Rubber boots hang between the tipping tray of a laboratory mixer and its housing. A small fitting under the tray holds the top of each. Datum: the tray's underside, z down.

- Tray: 2.5 mm sheet; an M3 × 8 countersunk screw comes through from above and ends flush. Spills on the tray must not get past it.
- Boot: 40 Shore A rubber. Its neck has a 5.6 mm bore, is 4.5 mm long and 14 mm across, and starts at z 3. It is pushed on by hand and must stay on without a clip.
- Pull: 8 N, leaning up to 20°.
- The fitting must be held from the side while the screw is tightened, with the boot in place.
- Water and 70% ethanol.
- 8,000 a year.

I turn the stem from hexagon bar, 14 mm across flats, in 6061-T6. The first 3 mm stay hexagonal: they set the boot's distance from the tray, cover its neck and give a spanner its grip.

Below that the stem is 6 mm thick, so the 5.6 mm bore sits tight. The groove is 4.2 mm long for a 4.5 mm neck, which squeezes the rubber by 0.3 mm and seals it. A 13 mm head behind the neck holds the boot against 8 N. To get there the bore has to stretch to 2.3 times its size, so the head tapers to 5 mm at the tip and the rubber slides up the cone.

The M3 thread is 6.5 mm deep, for the 5.5 mm of screw that comes through the tray. The hole ends 8.5 mm deep in a 13 mm stem, so nothing leaks through the stem itself. But the hexagon meets the tray metal to metal, and a spill that creeps past the screw's head can seep out between them. The hexagon's top face must be bedded in silicone sealant before the screw is tightened.

The model, in FreeCAD:

```python
"""Boot stem. The origin lies on the tray's underside, as in the brief, but z points up: the stem hangs down to z -13."""

import math

import FreeCAD as App
import Part
from FreeCAD import Vector

EDGE = 0.5
TAP_DRILL = {3: 2.5, 4: 3.3, 5: 4.2}
SQUEEZE = 0.3
STEM_AF = 14
STEM_HEX = 3
STEM_D = 6
STEM_HEAD = 13
STEM_L = 13
STEM_THREAD = 6.5
BOOT_NECK = 4.5
STEM_NECK = BOOT_NECK - SQUEEZE


def ring(*profile):
    """A body of revolution about z from (r, z) corners."""
    points = [Vector(r, 0, z) for r, z in profile]
    face = Part.Face(Part.makePolygon(points + points[:1]))
    return face.revolve(Vector(0, 0, 0), Vector(0, 0, 1), 360)


head = -STEM_HEX - STEM_NECK
corner = STEM_AF / 2 / math.cos(math.radians(30))
points = [
    Vector(corner * math.cos(math.radians(60 * i)), corner * math.sin(math.radians(60 * i)), 0)
    for i in range(6)
]
stem = Part.Face(Part.makePolygon(points + points[:1])).extrude(Vector(0, 0, -STEM_HEX))
stem = stem.fuse(ring((0, 0), (STEM_D / 2, 0), (STEM_D / 2, head), (STEM_HEAD / 2, head), (STEM_HEAD / 2, head - 1), (STEM_D / 2 - EDGE, -STEM_L), (0, -STEM_L))).removeSplitter()
stem = stem.cut(Part.makeCylinder(1.5, STEM_THREAD, Vector(0, 0, -STEM_THREAD)))
stem = stem.cut(Part.makeCylinder(TAP_DRILL[3] / 2, STEM_THREAD + 2, Vector(0, 0, -STEM_THREAD - 2)))

result = stem.removeSplitter()
Part.show(result)
```
